This piece joins a cylinder's rod to a clamp arm in a car-body welding fixture. Take the arm's pin as datum and measure back along the rod.

The arm is 16.5 mm thick with a round end of 15 mm radius, on a pin of 11.94 mm. Washers on the pin need 38 mm or less over the outside faces. The rod ends in an M16 x 1.5 thread from 21 to 37 mm, has its shoulder at 39.5 mm, and is 20 mm thick behind that. Spanner flats on the rod begin at 46 mm and must stay free.

The rod pushes with 1,963 N, and the arm adds up to 708 N sideways. The piece mustn't work loose under vibration, at whatever angle the thread comes tight. Spatter hits it all day. 4,000 a year.

A fork with eyes, a solid neck and a round hub is wasteful to mill from a block, and the yearly number pays for dies. It is drop-forged in C45, parted on the mid-plane with 5° draft, then machined where it mates and blackened.

The fork gap is 16.6 mm and the width 38 mm, so each eye is 10.7 mm thick. Pin pressure is 2,087 / (2 × 10.7 × 12) = 8.1 MPa, low enough for plain reamed holes with grease. The eyes are faced to 16 mm behind the pin, and the slot's forged floor lies at 20.5 mm, which clears the arm's 15 mm end by 5.5 mm.

The rod's shoulder seats at 39.5 mm, at the bottom of a 20 mm socket that steadies it against the side load. The piece ends at 45 mm, clear of the flats.

An M6 hole from below, 31 mm back, takes a brass-tipped set screw onto the rod's thread. It locks at any angle, which a cross pin would not.

CAD program (build123d, mm):

```python
"""Knuckle."""

from functools import cache
from math import radians, tan
from build123d import *

PIN_D = 12
KNUCKLE_X = -97
FORK_W, FORK_GAP, EYE_R = 38, 16.6, 15  # the gap takes a 16.5 clamp arm or lug
LEAD_IN = 0.5
ROD_SHOULDER = -57.5
ROD_THREAD = 16
KNUCKLE_L, HUB_D, FORGE_DRAFT, FORGE_STOCK, FORGE_BLEND = 45, 30, 5, 1.8, 1.5
ARM_OUT, ARM_IN, ARM_H, ARM_EDGE_R, CROTCH_X, BLOCK_END = 18.2, 9.6, 26.6, 2, 20.5, 39.5
PAD_X, PAD_W, TOP_PAD_L, SIDE_PAD_H = 31, 13, 28, 30
SOCKET_D = 20
LOCK_D = 6


def slope(degrees):
    return tan(radians(degrees))


def outline(points, plane=Plane.XY):
    """A closed polygon; a third number rounds that corner."""
    if sum(a[0] * b[1] - b[0] * a[1] for a, b in zip(points, [*points[1:], points[0]])) < 0:
        points = points[::-1]
    with BuildSketch(plane) as sketch:
        Polygon(*[p[:2] for p in points], align=None)
        for u, v, radius in (p for p in points if len(p) == 3):
            fillet(sketch.vertices().sort_by_distance((u, v, 0))[0], radius)
    return sketch.sketch


def about_x(stations):
    """The half section through stations (x, diameter), to be revolved about X."""
    return outline([(x, d / 2, *radius) for x, d, *radius in stations])


def about_z(stations):
    """The half section through stations (z, diameter), to be revolved about Z."""
    return outline([(d / 2, z, *radius) for z, d, *radius in stations], Plane.XZ)


def spoke(x, angle, r=0):
    """A place round the X axis, which is the rod's, with its Z pointing away from it."""
    return Pos(x, 0, 0) * Rot(angle, 0, 0) * Pos(0, 0, r)


def round_tool(stations):
    """The room that a drill or a stepped tool leaves, about Z."""
    with BuildPart() as tool:
        revolve(about_z([(stations[0][0], 0), *stations, *([(stations[-1][0], 0)] if stations[-1][1] else [])]), Axis.Z)
    return tool.part


def fork_hole(d):
    """Through both ears of a fork, along Y, with a lead-in at each end."""
    half = [(FORK_W / 2 + LEAD_IN, d + 4 * LEAD_IN), (FORK_W / 2 - LEAD_IN, d)]
    return Rot(90, 0, 0) * round_tool([*half, *[(-z, across) for z, across in reversed(half)]])


def drafted_slab(y0, y1, reach=60):
    """All between y0 and y1 at the forging's parting, narrowing above and below it."""
    lean = FORK_W / 2 * slope(FORGE_DRAFT)
    with BuildPart() as slab:
        extrude(outline([(y0, 0), (y0 + lean, -FORK_W / 2), (y1 - lean, -FORK_W / 2), (y1, 0), (y1 - lean, FORK_W / 2), (y0 + lean, FORK_W / 2)], Plane.YZ), amount=reach, both=True)
    return slab.part


@cache
def knuckle_forging():
    """Parted at z = 0, with stock on the eyes, the side pads and the hub."""
    wide, lean = FORK_W / 2 + FORGE_STOCK, slope(FORGE_DRAFT)
    half = [(0, ARM_IN), (0, ARM_OUT), (BLOCK_END, ARM_OUT, 7)]
    with BuildPart() as upper:
        extrude(outline([(CROTCH_X, ARM_IN, 3), *half, *[(x, -y, *r) for x, y, *r in reversed(half)], (CROTCH_X, -ARM_IN, 3)]), amount=ARM_H / 2, taper=FORGE_DRAFT)
        fillet([e for e in upper.edges().group_by(Axis.Z)[-1] if e.center().X > 2], ARM_EDGE_R)
        with BuildSketch():
            with Locations((PAD_X, 0)):
                SlotOverall(TOP_PAD_L + lean * FORK_W, PAD_W + lean * FORK_W, rotation=90)
        extrude(amount=FORK_W / 2, taper=FORGE_DRAFT)
        fillet(upper.edges(Select.NEW), ARM_EDGE_R)
    with BuildPart() as eye:
        with Locations(Rot(90, 0, 0)):
            Cylinder(EYE_R, 2 * wide)
        add(drafted_slab(FORK_GAP / 2 - FORGE_STOCK, wide), mode=Mode.INTERSECT)
    with BuildPart() as side_pads:
        waist, tip, high = PAD_W / 2 + 0.4, PAD_W / 2 + 0.4 - lean * SIDE_PAD_H / 2, SIDE_PAD_H / 2
        extrude(outline([(PAD_X - waist, 0), (PAD_X - tip, -high, 5.5), (PAD_X + tip, -high, 5.5), (PAD_X + waist, 0), (PAD_X + tip, high, 5.5), (PAD_X - tip, high, 5.5)], Plane.XZ),
                amount=wide, both=True)
        add(drafted_slab(-wide, wide), mode=Mode.INTERSECT)
    with BuildPart() as hub:
        end = KNUCKLE_L + FORGE_STOCK
        revolve(about_x([(PAD_X, 0), (PAD_X, HUB_D), (end, HUB_D), (end, 0)]), Axis.X)
        extrude(outline([(0, -HUB_D), (end - lean * HUB_D, -HUB_D), (end, 0), (end - lean * HUB_D, HUB_D), (0, HUB_D)], Plane.XZ), amount=HUB_D, both=True, mode=Mode.INTERSECT)
    with BuildPart() as forging:
        add(upper.part)
        for bosses in ([eye.part, eye.part.mirror(Plane.XZ)], [side_pads.part], [hub.part]):
            add([boss.split(Plane.XY) for boss in bosses])
            fillet([e for e in forging.edges(Select.NEW) if e.bounding_box().max.Z > 0.01], FORGE_BLEND)
        mirror(about=Plane.XY)
    return forging.part


shoulder = ROD_SHOULDER - KNUCKLE_X
with BuildPart() as knuckle:
    add(knuckle_forging())
    with Locations((KNUCKLE_L, 0, 0)):
        Box(2 * KNUCKLE_L, FORK_W, 2 * FORK_W, align=(Align.MAX, Align.CENTER, Align.CENTER), mode=Mode.INTERSECT)
    Box(2 * EYE_R + 2, FORK_GAP, FORK_W, mode=Mode.SUBTRACT)
    add(fork_hole(PIN_D), mode=Mode.SUBTRACT)
    revolve(about_x([(EYE_R, 0), (EYE_R, ROD_THREAD), (shoulder, ROD_THREAD), (shoulder, SOCKET_D), (KNUCKLE_L - 0.5, SOCKET_D), (KNUCKLE_L, SOCKET_D + 1), (KNUCKLE_L, 0)]),
            Axis.X, mode=Mode.SUBTRACT)
    # a brass-tipped set screw from below locks the thread, at whatever angle the knuckle comes tight
    add(spoke(PAD_X, 180) * round_tool([(FORK_W / 2, LOCK_D + 1), (FORK_W / 2 - 0.5, LOCK_D), (0, LOCK_D)]), mode=Mode.SUBTRACT)

result = knuckle.part
```
